We need one side plate for the tail of a pipe crawler, 20 a year. It seals the electronics, carries the tail on its front joint and takes half of a 200 N tether pull.

Positions are x/y from the joint axis, z across; the housing face is z −22. The opening spans x 25.5–94, y −1.5–36.3, with a gasket channel that lacks an inner wall. Its upper front corner is cut off: the roof falls from 46.7/36.3 to 43.2/32, runs on to 31.7/32 and slopes down to 25.5/22.5. M2 threads: 36.5/35.2, 96.5/35.8, 96.5/−0.5, 25.5/−5.2. Pins, 2.5 mm: 41.3/35.8, 97.5/4.4. The tow bar's M3 thread: 114/0.5.

A 31 mm joint barrel ends at z −19.3, with M2 threads at radius 13.5 (70°, 170°, 265°) and 3 mm stop-pin holes at −52° and −13°. Wires need 22 mm free on the axis and leave at 45°, on a line that passes 7.05 mm from the axis on its lower side; their 4.7 mm wide sleeve lies inboard of z −19.3. The section ahead fills radius 17 outside z −22; inboard of it you have radius 16.7, up to z −18.3, and behind that the gap up to the tail's housing, which starts at radius 23.

The plate lies outside z −22, but the barrel can only be reached inboard of the section ahead. So the front steps inward into a lug, and the piece is milled from thick 6061 as one part.

The lug is 3 mm thick, from z −21.7 to −18.7, with a radius of 16.5 mm. That leaves 0.3 mm to the plate ahead and 0.4 mm on the other side. A 0.6 mm recess centres the barrel, three countersunk M2 screws hold it, and the stop pin passes through the lug, which supports it close to its load. The main plate is cut back to radius 17.6.

Over the electronics, a 0.9 × 1.5 mm lip backs the gasket, and a 2 mm recess leaves 1.5 mm of the 3.5 mm plate.

The rear runs on to x 119 as an ear for the countersunk M3 tow screw. Its share of 100 N on the 1.65 mm straight part of the hole is about 20 MPa.

CAD program (build123d, mm):

```python
"""Tail far plate."""

from math import asin, atan2, cos, degrees, hypot, radians, sin, sqrt
from build123d import *

PITCH = 120
LOW_FOLD = (-61, 89)
HIGH_FOLD = (-100, 50)
AXLE = (PITCH, 0)
TOP, BOTTOM, HALF = 39, -4, 22
PROUD = 0.5  # the plates stand this far beyond the housing
PLATE = 3.5
FRONT_CREASE = 33.5
FLARE = 42
BROW = (23, 23)
CHIN = (16, -11.8)
FRONT_CLEAR = 23
FAR_END_R = 15.5
FAR_FRONT_R = 17.6
TAIL_END = 100
TAIL_TIP = 119
TOW_BAR = (114, 0.5)
EDGE, LEAD_IN = 0.4, 0.3
CORNER = 4.2
LIP_W = 0.9
LIP_H = 1.5
LIP_PLAY = 0.1
M2 = 2
M2_CLEAR = 2.2
M2_SINK = 4.6
M3_CLEAR = 3.2
M3_SINK = 6.9
DOWEL = 2.5
PIN_FIT = 0.02
EASY_DOWEL = DOWEL + PIN_FIT
SMALL_PIN = 2
FAR_SCREWS = [(36.5, 35.2), (73.5, 35.2), (101, -4.2), (25.5, -5.2)]
FAR_DOWELS = [(41.3, 35.8), (96.8, -4)]
TAIL_SCREWS = [FAR_SCREWS[0], (96.5, 35.8), (96.5, -0.5), FAR_SCREWS[3]]
TAIL_DOWELS = [FAR_DOWELS[0], (97.5, 4.4)]
BARREL_D = 31
LUG_R, LUG_BACK_R, LUG_Z, LUG_T, LUG_RECESS = 16.5, FRONT_CLEAR - 0.3, -21.7, 3, 0.6
BARREL_Z = LUG_Z + LUG_T - LUG_RECESS
FLANGE_R, FLANGE_SCREWS = 13.5, [70, 170, 265]
STOP_PIN = 3
STOP_SLOT = 3.2
STOP_LOW = -52
STOP_HIGH = STOP_LOW + LOW_FOLD[0] - HIGH_FOLD[0]
ARBOR_PILOT = 14
INDEX_AT = 90
FAR_SCREW_R = 13.3
FAR_CAP_SCREWS = [135, 225, 300]
TIP_BEARING = (4, 8, 2)
RELIEF = 0.4
PRESS = 0.01
MODULE = 0.6
RING_TEETH = 62
PINION_TEETH = 24
CENTRES, IDLER_CENTRES = MODULE * (RING_TEETH + PINION_TEETH) / 2, MODULE * PINION_TEETH
DRIVE_Y = 6.7
UPPER_Y = 18
SHAFT = (PITCH - sqrt(CENTRES**2 - DRIVE_Y**2), DRIVE_Y)
UPPER = (SHAFT[0] - sqrt(IDLER_CENTRES**2 - (UPPER_Y - DRIVE_Y) ** 2), UPPER_Y)
LANES = [(5.7, 1.3, "red plastic"), (7.05, 1.3, "black plastic"), (8.4, 1.4, "grey plastic")]  # distance from the axle where it enters and leaves a joint, diameter and colour of each wire
LANE, GROOVE_W, GROOVE_DEPTH, GROOVE_R, GROOVE_START, GROOVE_RUN = LANES[1][0], 5, 2, IDLER_CENTRES / 2, 225, 8
CHAMBER_D = 22
WIRE_OUT = 45
WIRE_NOTCH = 4.8
GROMMET_SEAT = 5.6
GROMMET_PROUD = 0.2
GROOVE_SEAL_T = 2.4
GROOVE_SEAL_RUN = (0.8, 8)
WIRE_IN = -degrees(atan2(DRIVE_Y, PITCH - SHAFT[0]) + asin((GROOVE_R + LANE) / CENTRES))
TAIL_WALL = 6


def polar(r, angle, centre=(0, 0)):
    return (centre[0] + r * cos(radians(angle)), centre[1] + r * sin(radians(angle)))


FLANGE_HOLES, STOP_HOLES = ([polar(FLANGE_R, a) for a in angles] for angles in (FLANGE_SCREWS, (STOP_LOW, STOP_HIGH)))
FAR_CAP_HOLES = [polar(FAR_SCREW_R, a) for a in FAR_CAP_SCREWS]
FAR_END_HOLES, INDEX_HOLE = [(PITCH + x, -y) for x, y in FAR_CAP_HOLES], polar(FAR_SCREW_R, INDEX_AT, AXLE)
IDLER_LINE = degrees(atan2(UPPER_Y - DRIVE_Y, UPPER[0] - SHAFT[0]))


def level(z):
    return Plane.XY.offset(z)


def outline(*points):
    """A face through (x, y) and (x, y, corner radius)."""
    with BuildSketch() as face:
        with BuildLine():
            FilletPolyline(*[p[:2] for p in points], radius=[p[2] if len(p) > 2 else 0 for p in points], close=True)
        make_face()
    return Sketch([f if f.normal_at().Z > 0 else -f for f in face.faces()])


def with_round_end(sketch, centre, radius, blend):
    """The sketch with a disc added and the two inside corners blended."""
    with BuildSketch() as face:
        add(sketch)
        with Locations(centre):
            Circle(radius)
        rim = [v for v in face.vertices() if abs(hypot(v.X - centre[0], v.Y - centre[1]) - radius) < 1e-3 and abs(v.Y - centre[1]) > 1]
        fillet(rim, blend)
    return face.sketch


def turned(*profile):
    """A half section (radius, z), to be revolved about Z."""
    return Plane.XZ * outline(*profile)


def bore(points, d, z, depth, mouth=0):
    """Holes from level z, up for a positive depth and down for a negative one; mouth is the diameter of a 90 degree sink."""
    way = 1 if depth > 0 else -1
    top = [(mouth / 2, 0), (d / 2, way * (mouth - d) / 2)] if mouth else [(d / 2, 0)]
    tool = Solid.revolve(turned((0, 0), *top, (d / 2, depth), (0, depth)).face(), 360, Axis.Z)
    return [tool.moved(Pos(*p, z)) for p in points]


def cut(*tools):
    add([t for group in tools for t in group], mode=Mode.SUBTRACT)


def wire_slot(width=GROMMET_SEAT, start=4, end=36):
    """The straight way of the wires from the barrel into the housing behind it."""
    return Rot(0, 0, WIRE_OUT) * Pos(0, -LANE) * outline((start, -width / 2), (end, -width / 2), (end, width / 2), (start, width / 2))


def sector(radius, start, end, centre=(0, 0)):
    """A fan that covers the angles between start and end."""
    return outline(centre, *[polar(radius, start + k * (end - start) / 3, centre) for k in range(4)])


POCKET_TOP = 32
POCKET_ROOF_Y = 36.3
POCKET_FLOOR = -1.5
POCKET_FRONT = 25.5
POCKET_NOSE = [(31.7, POCKET_TOP, CORNER), (POCKET_FRONT, 22.5, CORNER), (POCKET_FRONT, POCKET_FLOOR, CORNER)]
ROOF_FRONT, ROOF_REAR, ROOF_RUN = 46.7, 68, 3.5  # ends of the opening's high roof, and the run of its slopes; the tail has only the front slope
POCKET_ROOF = [(ROOF_REAR + ROOF_RUN, POCKET_TOP, 2), (ROOF_REAR, POCKET_ROOF_Y, CORNER), (ROOF_FRONT, POCKET_ROOF_Y, CORNER), (ROOF_FRONT - ROOF_RUN, POCKET_TOP, 2)]
TAIL_POCKET = [(TAIL_END - TAIL_WALL, POCKET_FLOOR, CORNER + 2), (TAIL_END - TAIL_WALL, POCKET_ROOF_Y, CORNER + 2), *POCKET_ROOF[2:], *POCKET_NOSE]


def tail_pocket():
    return outline(*TAIL_POCKET)


def widened(pocket, by):
    with BuildSketch() as face:
        add(pocket)
        offset(amount=by)
    return face.sketch


def front_edge(proud=0):
    return [(FRONT_CREASE + 0.6 * proud, TOP + proud, 2.5), (*BROW, 2)]


def tail_edge():
    """The tail's plates run on past its housing, to ears for the tow bar."""
    return [(TAIL_TIP, BOTTOM - PROUD, 4.5), (TAIL_TIP, 4.5, 4), (TAIL_END + 7, 9, 6), (TAIL_END + 1, TOP + PROUD, 3)]


def band(pocket, inner, outer):
    """A ring that follows a pocket's outline between two distances from it."""
    with BuildSketch() as ring:
        add(widened(pocket, outer))
        add(widened(pocket, inner), mode=Mode.SUBTRACT)
    return ring.sketch


ARM_TOP, ARM_BOTTOM = polar(FAR_FRONT_R - 3, 31), polar(FAR_FRONT_R - 3, -28)


def far_front():
    return [*front_edge(PROUD), ARM_TOP, ARM_BOTTOM, (CHIN[0] + 3, CHIN[1] + 0.4, 2), (FLARE, BOTTOM - PROUD, 10)]


GROOVE_BEND, GROMMET_FLOOR = polar(GROOVE_R, 90 + WIRE_IN, SHAFT), GROMMET_PROUD - HALF - GROOVE_SEAL_T


def wire_groove():
    """Between the two tip bearings and down to the axle."""
    start, middle = polar(GROOVE_R, GROOVE_START, UPPER), polar(GROOVE_R, IDLER_LINE, SHAFT)
    with BuildSketch() as groove:
        with BuildLine():
            Line(polar(GROOVE_RUN, GROOVE_START - 90, start), start)
            RadiusArc(start, middle, -GROOVE_R)
            RadiusArc(middle, GROOVE_BEND, GROOVE_R)
            Line(GROOVE_BEND, polar(LANE, WIRE_IN - 90, AXLE))
            offset(amount=GROOVE_W / 2)
        make_face()
    return groove.sketch


def grommet_seat():
    (start, end), half, r = GROOVE_SEAL_RUN, GROMMET_SEAT / 2, 1.1
    return Pos(*GROOVE_BEND) * Rot(0, 0, WIRE_IN) * outline((start - r / 2, -half, r), (end + r / 2, -half, r), (end + r / 2, half, r), (start - r / 2, half, r))


def far_plate(side_view, pocket, recess, screws, dowels, lug, fold):
    """lug: it reaches forward to carry a barrel; fold: the stops of the joint behind it, if there is one."""
    with BuildPart() as plate:
        with BuildSketch(level(-HALF - PLATE)):
            add(with_round_end(side_view, AXLE, FAR_END_R, 1.6) if fold else side_view)
            if lug:
                Circle(FAR_FRONT_R, mode=Mode.SUBTRACT)
        extrude(amount=PLATE)
        if lug:  # steps inboard, past the round end of the plate in front
            with BuildSketch(level(-HALF)):
                add(side_view)
                Circle(LUG_BACK_R, mode=Mode.INTERSECT)
                Circle(FAR_FRONT_R, mode=Mode.SUBTRACT)
            extrude(amount=HALF + LUG_Z)
            with BuildSketch(level(LUG_Z)):
                add(with_round_end(side_view, (0, 0), LUG_R, 1.6))
                Circle(LUG_BACK_R, mode=Mode.INTERSECT)
            extrude(amount=LUG_T)
            cut(bore([(0, 0)], BARREL_D, LUG_Z + LUG_T, -LUG_RECESS), bore([(0, 0)], CHAMBER_D, LUG_Z, LUG_T, CHAMBER_D + EDGE))  # the harness's plugs pass through here
            extrude(level(BARREL_Z) * wire_slot(WIRE_NOTCH), LUG_RECESS, mode=Mode.SUBTRACT)
            cut(bore(FLANGE_HOLES, M2_CLEAR, LUG_Z, LUG_T, M2_SINK), bore(STOP_HOLES, STOP_PIN + PIN_FIT, LUG_Z, LUG_T))
        extrude(level(-HALF) * band(pocket, -LIP_PLAY - LIP_W, -LIP_PLAY), LIP_H)
        extrude(level(-HALF) * widened(recess, -LIP_PLAY - LIP_W), -GROOVE_DEPTH, mode=Mode.SUBTRACT)
        if fold:
            play = degrees((STOP_SLOT - STOP_PIN) / 2 / FLANGE_R)
            ends = (STOP_LOW + fold[0] + play, STOP_LOW + fold[1] - play)
            with BuildSketch(level(-HALF - PLATE)):  # the stop pin's notch in the rim
                add(sector(2 * FAR_END_R, *ends, AXLE))
                with Locations(AXLE):
                    Circle(FLANGE_R, mode=Mode.SUBTRACT)
                SlotArc(Edge.make_three_point_arc(*[polar(FLANGE_R, a, AXLE) for a in (ends[0], STOP_LOW, ends[1])]), STOP_SLOT)
            extrude(amount=PLATE, mode=Mode.SUBTRACT)
            cut(bore([AXLE], ARBOR_PILOT, -HALF - PLATE, PLATE, ARBOR_PILOT + 2 * LEAD_IN), bore([AXLE], CHAMBER_D, -HALF, -GROOVE_DEPTH))
            cut(bore(FAR_END_HOLES, M2, -HALF, -PLATE), bore([INDEX_HOLE], SMALL_PIN - PIN_FIT, -HALF, -PLATE))
            cut(bore([SHAFT, UPPER], TIP_BEARING[1] - PRESS, -HALF, -TIP_BEARING[2], TIP_BEARING[1] + EDGE), bore([SHAFT, UPPER], TIP_BEARING[1] - 1.5, -HALF, -TIP_BEARING[2] - RELIEF))
            extrude(level(-HALF - GROOVE_DEPTH) * wire_groove(), GROOVE_DEPTH + LIP_H, dir=(0, 0, 1), mode=Mode.SUBTRACT)
            extrude(level(GROMMET_FLOOR) * grommet_seat(), GROOVE_SEAL_T + LIP_H, mode=Mode.SUBTRACT)
        cut(bore(screws, M2_CLEAR, -HALF - PLATE, PLATE, M2_SINK), bore(dowels, EASY_DOWEL, -HALF, -PLATE, DOWEL + EDGE))
    return plate.part


with BuildPart() as plate:
    add(far_plate(outline(*far_front(), *tail_edge()), tail_pocket(), tail_pocket(), TAIL_SCREWS, TAIL_DOWELS, True, None))
    cut(bore([TOW_BAR], M3_CLEAR, -HALF - PLATE, PLATE, M3_SINK))

result = plate.part
```
